- Upright wall in a drone's body. It closes the electronics space in front from the battery bay behind, and helps to carry the deck above.
- Datum: middle of the lower edge, on the rear face. Sizes in mm.
- Chassis below and deck above are 92 apart. M3 screws come up from the chassis at 45 each side and down from the deck at 18 each side, all 9.5 ahead of the datum.
- A central upright, 8 wide, meets the rear face. Its M3 screws sit 13 and 79 up.
- Two battery sockets, 34 each side and 46 up: a 12 x 22 body passes the wall, a 20 x 42 flange stays behind it, and M2.5 screws sit 17 above and below centre.
- Side panels fix at 60 each side, 11 and 75 up, with 2.2 screws.
- Pushing in a battery puts 50 N on a socket.
- Damp air behind, electronics in front. Body width 136.
- 100 a year.

The wall has to be closed, light and stiff against a push on either socket. I mill it from 6061 plate as a shallow tray: a 2 mm wall with a rim 19 mm deep, open to the front. The rim gives the chassis and deck screws their metal. It is only 2.5 mm thick above and below, and swells to 7.5 mm at the four screws so that they have thread.

Beside the sockets, four fields are thinned to 1 mm to save mass. Take the wall as a strip between the central upright and the side rim: 50 N then gives about 20 MPa, at the socket opening and across the thin fields alike. That is low for 6061-T6.

The socket openings are 13 x 24, which leaves 0.5 to 1 mm all round for a bed of silicone. Every corner of the pocket has a 5 mm radius, so an ordinary end mill clears it from one side.

The model, in build123d:

```python
"""Bulkhead."""

import math
from functools import cache
from build123d import *

KEEL_TOP = 295
TRAY_Z = 387
HULL_HALF = 68
BULKHEAD_FRONT = -80
BULKHEAD_REAR = -61
BULKHEAD_SKIN = 1
CHEEK_SCREWS = [(60, 306), (60, 370)]  # x, z
TOWER_FOOT, TOWER_HEAD = (45, -70.5), (18, -70.5)
SPINE_NOSE = (308, 374)
BATTERY_Z = 341
SOCKET_X = 34
SOCKET_SCREW = 17
ADD = Mode.ADD
CUT = Mode.SUBTRACT
FRONT = Plane.XZ  # sketch in (x, z), heights along -y


def both(points):
    """The points and their mirror images across x = 0."""
    return [(side * p[0], *p[1:]) for p in points for side in (1, -1)]


def outline(*points, r=0):
    """A face through corners (x, y) or (x, y, radius)."""
    corners, edges = [], []
    for k, point in enumerate(points):
        here, radius = Vector(*point[:2]), point[2] if len(point) > 2 else r
        back, on = [(Vector(*points[j % len(points)][:2]) - here).normalized() for j in (k - 1, k + 1)]
        half = math.radians(back.get_angle(on)) / 2
        run, dip = radius / math.tan(half), radius / math.sin(half) - radius
        corners.append((here + back * run, here + (back + on).normalized() * dip, here + on * run) if radius else (here, None, here))
    for (start, middle, end), following in zip(corners, corners[1:] + corners[:1]):
        if middle is not None:
            edges.append(Edge.make_three_point_arc(start, middle, end))
        if (following[0] - end).length > 1e-6:
            edges.append(Edge.make_line(end, following[0]))
    return Face(Wire(edges))


def symmetric(*half, r=0):
    """The outline whose +x half is given."""
    return outline(*half, *[(-p[0], *p[1:]) for p in reversed(half)], r=r)


def rect(x0, x1, y0, y1, r=0):
    return outline((x0, y0), (x1, y0), (x1, y1), (x0, y1), r=r)


def oblong(wide, high, r=0, at=(0, 0)):
    return rect(at[0] - wide / 2, at[0] + wide / 2, at[1] - high / 2, at[1] + high / 2, r)


def disc(d, at=(0, 0)):
    return Face(Wire.make_circle(d / 2, Plane((*at, 0))))


def discs(d, points):
    return [disc(d, p) for p in points]


def pad(sketch, z0, z1, on=Plane.XY, mode=ADD):
    """Extrudes one face or several between two heights over a plane."""
    faces = sketch if isinstance(sketch, list) else [sketch]
    extrude([on.offset(z0) * face for face in faces], amount=z1 - z0, dir=on.z_dir, mode=mode)


def pocket(sketch, z0, z1, on=Plane.XY):
    pad(sketch, z0, z1, on, CUT)


def holes(d, points, z0, z1, on=Plane.XY):
    pad(discs(d, points), z0, z1, on, CUT)


@cache
def make_bulkhead():
    """Closed wall between electronics and batteries; its sides show behind the side panels. The datum lies at (0, -61, 295); ahead is -Y and up is +Z."""
    front, rear, low, high = -BULKHEAD_FRONT, -BULKHEAD_REAR, KEEL_TOP + 2.5, TRAY_Z - 2.5
    foot, head = TOWER_FOOT[0], TOWER_HEAD[0]
    with BuildPart() as wall:
        pad(rect(-HULL_HALF, HULL_HALF, KEEL_TOP, TRAY_Z), rear, front, FRONT)
        pocket(symmetric((foot - 11, low), (foot - 5, low + 5), (foot + 5, low + 5), (foot + 11, low), (HULL_HALF - 2, low), (HULL_HALF - 2, high), (head + 11, high), (head + 5, high - 5), (head - 5, high - 5),
                         (head - 11, high), r=5), rear + 2, front, FRONT)
        pocket([oblong(16, 54, 5, p) for p in both([(15, BATTERY_Z), (54, BATTERY_Z - 3)])], rear + BULKHEAD_SKIN, front, FRONT)
        pocket([oblong(13, 24, 5, p) for p in both([(SOCKET_X, BATTERY_Z)])], rear, front, FRONT)  # the sockets, bedded in silicone, shut these
        holes(2.4, both(CHEEK_SCREWS), rear, rear + 2, FRONT)
        holes(2.7, both([(SOCKET_X, BATTERY_Z + way * SOCKET_SCREW) for way in (1, -1)]), rear, rear + 2, FRONT)
        holes(3.2, [(0, z) for z in SPINE_NOSE], rear, rear + 2, FRONT)
        holes(3, both([TOWER_FOOT]), KEEL_TOP, low + 5)
        holes(3, both([TOWER_HEAD]), high - 5, TRAY_Z)
    return wall.part


result = make_bulkhead()
```
